The plywood floor of a small salvage boat carries the drive motor and needs support from the hull's bottom just there.

Interfaces, in mm, with heights from the keel line and widths from the centre plane:

- Hull inside: height 2.9 in the middle, 4.1 at 55 out.
- Floor: underside at 13, top at 18, 110 wide. Each edge has a slot 3.2 wide that reaches in to 44.9 out.

Duty:

- Motor and mount weigh about 0.25 kg, and the motor's torque reaches 0.25 N m at stall.
- Bilge water must pass on both sides of the middle.
- The space is always damp.

60 a year are needed.

A strip of 3 mm plywood on edge is enough here. Stall torque, taken between the two ends about 100 apart, is only 0.25 / 0.1 = 2.5 N at each. The bearer is laser-cut and varnished, with bare wood where epoxy goes.

It spans the floor's full 110. The lower edge follows the hull 0.2 clear, for the glue, so the strip is about 10 deep in the middle and a little under 9 at the ends. A tab at each end, 10 wide and 5 high, fills the floor's slot flush with its top. The tabs locate the bearer on the bench before the floor goes into the hull.

Two half-round limber holes of 8 diameter, 32 out, let water run aft and leave 6 of plywood above them.

The model, in FreeCAD:

```python
"""Aft bearer, laid flat: x to starboard from the centre plane, y up from the keel line, z aft through the plywood."""

import math
import FreeCAD as App
import Part
from FreeCAD import Vector

HALF_BEAM = 100
DECK = 100  # main deck above the keel
STEP = 23
FOREDECK = DECK + STEP
BOW_Y = 575
BOW_R = 350
HULL_WALL = 2.5
BOND = 0.2
FILL = 1.2
HULL_DRAFT = 1  # the sides lean so that the hull leaves its tool
LINES = [(-10, 55, 62, 2), (80, 47, 57, 2.5), (170, 24, 42, 4), (255, 3, 35, 5.3), (320, 0, 34, 5.6), (450, 0, 37, 5.8),
         (520, 1, 58, 5.2), (580, 5, 88, 3.9), (640, 15, 102, 2.6), (700, 37, 103, 1.8), (745, 62, 103, 1.5), (795, 94, 103, 1.4)]
STEM_R = 6
PLY, FLOOR_T, FLOOR = 3, 5, 18
FLOOR_HALF = 55
AFT_BEARER_Y = 300
BEARER_TAB = 10
LIMBER_D, LIMBER_X = 8, 32
UP = Vector(0, 0, 1)
SIDES = (-1, 1)


def tan(degrees):
    return math.tan(math.radians(degrees))


def lines_at(y):
    """Keel height, chine height and fullness at y, faired through LINES without overshoot."""
    def rate(i, column):
        i = min(max(i, 0), len(LINES) - 2)
        return (LINES[i + 1][column] - LINES[i][column]) / (LINES[i + 1][0] - LINES[i][0])

    k = max(i for i in range(len(LINES) - 1) if LINES[i][0] <= y or i == 0)
    h = LINES[k + 1][0] - LINES[k][0]
    t, values = (y - LINES[k][0]) / h, []
    for c in (1, 2, 3):
        p, q = (2 * a * b / (a + b) if a * b > 0 else 0 for a, b in ((rate(k - 1, c), rate(k, c)), (rate(k, c), rate(k + 1, c))))
        values.append((1 + 2 * t) * (1 - t) ** 2 * LINES[k][c] + t * (1 - t) ** 2 * h * p + t * t * (3 - 2 * t) * LINES[k + 1][c] + t * t * (t - 1) * h * q)
    return values


def half_breadth(y, inset=0):
    return HALF_BEAM - BOW_R + math.sqrt((BOW_R - inset) ** 2 - max(y - BOW_Y, 0) ** 2)


def lean(z):
    """How far the side at height z stands inside the foredeck's edge."""
    return (FOREDECK - z) * tan(HULL_DRAFT)


def bottom(x, y, inset=0):
    """Height of the hull's bottom, or of a face that lies inset inside it."""
    if inset:
        return bottom(x, y) + inset * math.hypot(1, bottom(x + 0.5, y) - bottom(x - 0.5, y), bottom(x, y + 0.5) - bottom(x, y - 0.5))
    keel, chine, full = lines_at(y)

    def rise(out):
        return math.hypot(out, STEM_R) ** full - STEM_R ** full

    return keel + (chine - keel) * rise(x) / rise(half_breadth(y))


def station(y):
    """The inside of the hull for a frame whose aft face is at y, as (x, z). Filled epoxy takes up the thick sides and the thin bottom."""
    inset = HULL_WALL + FILL

    def low(x):
        return max(bottom(x, y, HULL_WALL + BOND), bottom(x, y + PLY, HULL_WALL + BOND))

    chine = HALF_BEAM
    for _ in range(4):
        chine = half_breadth(y + PLY, inset + lean(low(chine)))
    knots = [f * chine for f in (-1, -0.87, -0.72, -0.54, -0.3, 0.3, 0.54, 0.72, 0.87, 1)]
    side = half_breadth(y + PLY, inset + lean(FOREDECK))
    edges = [Part.Arc(*[Vector(x, low(x), 0) for x in (a, (a + b) / 2, b)]).toShape() for a, b in zip(knots, knots[1:])]
    edges += Part.makePolygon([Vector(chine, low(chine), 0), Vector(side, FOREDECK, 0),
                               Vector(-side, FOREDECK, 0), Vector(-chine, low(chine), 0)]).Edges
    return Part.Face(Part.Wire(edges))


def limber_holes(y, thickness):
    """Ways for bilge water, aft to the drain."""
    z = bottom(LIMBER_X, y, HULL_WALL)
    return [Part.makeCylinder(LIMBER_D / 2, thickness + 2, Vector(side * LIMBER_X, z, -1)) for side in SIDES]


def bearer(y, thickness):
    top = FLOOR - FLOOR_T
    body = station(y).extrude(UP * thickness)
    body = body.common(Part.makeBox(2 * FLOOR_HALF, top, thickness, Vector(-FLOOR_HALF, 0, 0)))
    tabs = [Part.makeBox(BEARER_TAB, FLOOR_T, thickness, Vector(side * (FLOOR_HALF - BEARER_TAB / 2) - BEARER_TAB / 2, top, 0))
            for side in SIDES]
    body = body.multiFuse(tabs).removeSplitter()
    return body.cut(limber_holes(y, thickness))


thickness = PLY

result = bearer(AFT_BEARER_Y, thickness)
Part.show(result)
```
